- The visible white ledge between a robot's blue skirt and the four feet of its torso.
- Datum: centre of the skirt, on its top face.
- Skirt below: feet with 72.5 radius round (±143, ±151).
- Torso above: underside at height 6, its feet about 67 in radius round the same points. The ledge should show evenly round them.
- Four spacers at (±172, ±185): 16 shoulders at height 0, with 10 ends that stand 5 higher and locate the plate. On each end rests a nut's head, 10 across and 1 thick, under the torso.
- A frame 200 across passes through the middle when the torso is lifted.
- Splashes, sun through glass, visitors' hands.
- One per robot, 20 a year.

A flat ring with a soft upper edge can be cut from sheet, so no mould is needed. It is routed from 6 mm ABS and painted white.

The outline is 432 by 448 mm. Its feet have a 73 mm radius, which shows about 6 mm of ledge round the torso's feet and covers the skirt's edge by 0.5 mm. Inside corners between the feet are blended at 24 mm, and the top edge is rounded at 3 mm where hands and cloths pass.

Four 10.2 mm holes slip over the spacers' ends and locate the plate. A counterbore 13 mm wide and 1 mm deep takes each nut's head. The 5 mm left below it equals the spacer's end, so metal meets metal there and the screw doesn't crush the plastic. The middle opening is 250 mm, 25 mm clear of the frame all round.

The part in FreeCAD (millimetres):

```python
"""Sole plate."""

import math

import FreeCAD as App
import Part
from FreeCAD import Vector


def grid(wide, deep, x=0, y=0):
    return [(x + i * wide / 2, y + j * deep / 2) for j in (-1, 1) for i in (-1, 1)]


FEET_X = 143
FEET_Y = 151
SKIRT_R, SKIRT_NOTCH, SKIRT_BLEND = 73, 168, 24
SOLE_T = 6
SOLE_RADIUS = 3
HATCHWAY_D = 250
SKIRT_HOLES = grid(344, 370)
DOWEL_END_HOLE = 10.2
RIVET_NUT_HEAD = (10, 1)
RIVET_NUT_SEAT = 13


def skirt_outline(inset):
    r = SKIRT_R - inset
    notch = SKIRT_NOTCH - inset
    blend = SKIRT_BLEND + inset
    side = FEET_X + r

    # the blend's centre touches both the notch's edge and the round of the foot
    foot = Vector(FEET_X, FEET_Y, 0)
    rise = notch + blend - FEET_Y
    centre = Vector(FEET_X - math.sqrt((r + blend) ** 2 - rise ** 2), notch + blend, 0)
    to_foot = (foot - centre).normalize()
    on_foot = centre + to_foot * blend
    on_notch = Vector(centre.x, notch, 0)
    middle = centre + (to_foot + Vector(0, -1, 0)).normalize() * blend

    def line(x1, y1, x2, y2):
        return Part.LineSegment(Vector(x1, y1, 0), Vector(x2, y2, 0)).toShape()

    def corner(i, j):
        """The round of one foot, then its blend into the notch."""
        arcs = [(Vector(side, FEET_Y, 0), Vector(FEET_X, FEET_Y + r, 0), on_foot),
                (on_foot, middle, on_notch)]
        return [Part.Arc(*[Vector(i * p.x, j * p.y, 0) for p in arc]).toShape() for arc in arcs]

    edges = corner(1, 1)
    edges.append(line(centre.x, notch, -centre.x, notch))
    edges += reversed(corner(-1, 1))
    edges.append(line(-side, FEET_Y, -side, -FEET_Y))
    edges += corner(-1, -1)
    edges.append(line(-centre.x, -notch, centre.x, -notch))
    edges += reversed(corner(1, -1))
    edges.append(line(side, -FEET_Y, side, FEET_Y))
    return Part.Face(Part.Wire(edges))


# the ledge round the feet is a piece of its own, as the torso's mould can't fill it
sole = skirt_outline(0).extrude(Vector(0, 0, SOLE_T))
sole = sole.makeFillet(SOLE_RADIUS, [e for e in sole.Edges if e.CenterOfMass.z > SOLE_T - 0.01])

holes = [Part.makeCylinder(HATCHWAY_D / 2, SOLE_T + 2, Vector(0, 0, -1))]
for x, y in SKIRT_HOLES:
    holes.append(Part.makeCylinder(DOWEL_END_HOLE / 2, SOLE_T + 2, Vector(x, y, -1)))
    holes.append(Part.makeCylinder(RIVET_NUT_SEAT / 2, RIVET_NUT_HEAD[1] + 1,
                                   Vector(x, y, SOLE_T - RIVET_NUT_HEAD[1])))
sole = sole.cut(holes)

result = sole
Part.show(result)
```
